- Weatherproof insulation for the frame of a 36 kV fuse cutout: live at both ends, earthed in the middle.
- Heights are from the frame's middle.
- Inside: an upright 25 mm glass-epoxy rod to ±233 mm, with 38 mm steel fittings over its ends from ±206 mm.
- Each fitting has a forward lug, 26 x 10 mm, centred at ±236 mm. Lugs must be bare from 60 mm in front of the axis.
- Middle: a 38 mm steel sleeve, 52 mm tall, with a 26 mm stub reaching 42 mm back. A bare 20 mm pin leaves the stub.
- At least 720 mm of creepage from either lug to the pin.
- Width at most 160 mm.
- Rain, sun, light dirt; no water may reach the rod.
- Volume: 20,000 a year.

Water creeping along the rod would end the insulator, so the rubber is injected over the finished frame in one shot and bonds to it. Silicone HTV sheds water and stands sun. At 20,000 a year the mould pays for itself.

Creepage has to come from sheds, since each half has only 174 mm of column between the thicker ends and the waist. Seven a side, at 26 mm pitch, alternate between 140 and 118 mm across. Following the surface gives 4 × 104 + 3 × 82 + 135 = about 797 mm. The smaller sheds leave more air between the large rims, so that dripping water bridges them less easily.

The sheds taper from 5.5 mm at the root to 2.4 mm at a rounded rim, so they fill and release. The mould parts on the plane through the lugs and the pin, where a 0.2 mm seam remains.

Cover is 5.5 mm over the rod and 3 mm over the end fittings. Boots run 42 mm out along the lugs, and a 30 mm boss closes on the pin at 47 mm.

The model, in build123d:

```python
"""Housing."""

from build123d import *

DRAFT = 1
FORGE_DRAFT = 5
HALF = 245
SOCKET_Z = 203
WAIST_Z = 29
TRUNK_D, SOCKET_D, BOSS_D, BOSS_X = 36, 44, 30, 47
SHED_D, SHEDS, SHED_PITCH, FIRST_SHED = (140, 118), 7, 26, 38
BOOT_X, BOOT_W, BOOT_H, SEAM = 42, 32, 18, 0.2
LUG_Z, LUG_X, LUG_W, LUG_T = 236, 96, 26, 10
ROD_D, ROD_HALF, FITTING_D, FITTING_L = 25, 233, 38, 30
SLEEVE_L, STUB_D, STUB_X, PIN_X = 52, 26, 42, 24
MOUNT_D, MOUNT_RUN, MOUNT_R, TILT, TAIL_L, TAIL_FLAT = 20, 31, 40, 18, 62, 38
MOUNT_HOLE, MOUNT_EDGE = 14, 19  # IEEE C37.42 crossarm bracket, M12 or 1/2 in bolt
UP = (Align.CENTER, Align.CENTER, Align.MIN)
TAIL_ROOT = Pos(-MOUNT_RUN, 0, -MOUNT_R) * Rot(0, -TILT, 0) * Pos(0, 0, MOUNT_R)


def outline(*corners):
    """Sketch feature: a polygon from (x, y, corner radius)."""
    with BuildLine() as rim:
        FilletPolyline([c[:2] for c in corners], radius=[c[2] for c in corners], close=True)
    make_face(rim.edges())


def both_sides(half):
    return [*half, *[(x, -y, *rest) for x, y, *rest in reversed(half)]]


def drafted(width, draft=DRAFT, mode=Mode.ADD, parting=Plane.XZ):
    """Extrudes the sketch to both sides of its parting plane."""
    half = extrude(amount=width / 2, taper=draft, mode=Mode.PRIVATE)
    add(half + half.mirror(parting), mode=mode)


def make_core_rod():
    with BuildPart() as rod:
        Cylinder(ROD_D / 2, 2 * ROD_HALF)
    return rod.part


def end_fitting_forging():
    with BuildPart() as forging:
        with BuildSketch() as plan:
            outline(*both_sides([(0, -LUG_W / 2, 0), (LUG_X, -LUG_W / 2, 3)]))
            Circle(FITTING_D / 2)
            fillet(plan.vertices().filter_by_position(Axis.X, 1, FITTING_D / 2), 5)
        drafted(LUG_T, FORGE_DRAFT, parting=Plane.XY)
        with BuildSketch(Plane.XY.offset(-LUG_T / 2)):
            Circle(FITTING_D / 2 - 0.5)
        extrude(amount=LUG_T / 2 - FITTING_L, taper=3)
        levels = forging.edges().group_by(Axis.Z)
        fillet(levels[0] + levels[-1], 1.5)
    return forging.part


def sleeve_forging():
    with BuildPart() as forging:
        Cylinder(FITTING_D / 2, SLEEVE_L + 2)
        Cylinder(STUB_D / 2, STUB_X + 1, rotation=(0, -90, 0), align=UP)
        fillet(forging.edges().filter_by(GeomType.BSPLINE), 3)
        with BuildSketch(Plane.XZ):
            Rectangle(2 * STUB_X, SLEEVE_L)
        drafted(FITTING_D + 2, 3, Mode.INTERSECT)
    return forging.part


def make_mounting_pin():
    root = Plane(TAIL_ROOT * Plane.YZ.location)
    with BuildPart() as pin:
        with BuildLine(Plane.XZ):
            run = Line((0, 0), (-MOUNT_RUN, 0))
            JernArc(run @ 1, run % 1, MOUNT_R, TILT)
        with BuildSketch(Plane.YZ):
            Circle(MOUNT_D / 2)
        sweep()
        with BuildSketch(root):
            Circle(MOUNT_D / 2)
        with BuildSketch(root.offset(TAIL_FLAT - TAIL_L)) as flat:
            Rectangle(1.96 * MOUNT_D, 0.4 * MOUNT_D)
        loft()
        extrude(flat.sketch, -TAIL_FLAT)
        with Locations(TAIL_ROOT * Pos(MOUNT_EDGE - TAIL_L, 0)):
            Hole(MOUNT_HOLE / 2)
    return pin.part


FITTING_PLACES = [Rot(turn, 0, 0) * Pos(0, 0, LUG_Z) for turn in (0, 180)]


def housing_inserts(sleeve, fitting):
    return [make_core_rod(), sleeve, Pos(-PIN_X, 0) * make_mounting_pin(), *[place * fitting for place in FITTING_PLACES]]


trunk, socket = TRUNK_D / 2, SOCKET_D / 2

def sheds(lowest):
    for i in range(SHEDS):
        z, rim = lowest + i * SHED_PITCH, SHED_D[i % 2] / 2
        yield from [(trunk, z - 2, 2), (rim, z - 1.2, 1), (rim, z + 1.2, 1), (trunk, z + 3.5, 2)]

inserts = housing_inserts(sleeve_forging(), end_fitting_forging())
with BuildPart() as housing:
    with BuildSketch(Plane.YZ) as section:
        outline((0, -HALF, 0), (socket, -HALF, 3), (socket, -SOCKET_Z, 2.5), (trunk, -SOCKET_Z, 1),
                *sheds(-FIRST_SHED - (SHEDS - 1) * SHED_PITCH),
                (trunk, -WAIST_Z, 1), (socket, -WAIST_Z, 2.5), (socket, WAIST_Z, 2.5), (trunk, WAIST_Z, 1),
                *sheds(FIRST_SHED),
                (trunk, SOCKET_Z, 1), (socket, SOCKET_Z, 2.5), (socket, HALF, 3), (0, HALF, 0))
    revolve(axis=Axis.Z)
    with BuildSketch(Plane.XZ):  # the mould's seam
        offset(section.sketch_local, SEAM)
        mirror(about=Plane.YZ)
    extrude(amount=SEAM, both=True)
    with BuildSketch(Plane.YZ), Locations((0, LUG_Z), (0, -LUG_Z)):
        RectangleRounded(BOOT_W, BOOT_H, 1.5)
    extrude(amount=BOOT_X)
    with BuildSketch():
        outline((0, 0, 0), (0, BOSS_D / 2, 0), (-BOSS_X, BOSS_D / 2, 3), (-BOSS_X, 0, 0))
    revolve(axis=Axis.X)
    for insert in inserts:
        add(insert, mode=Mode.SUBTRACT)

result = housing.part
```
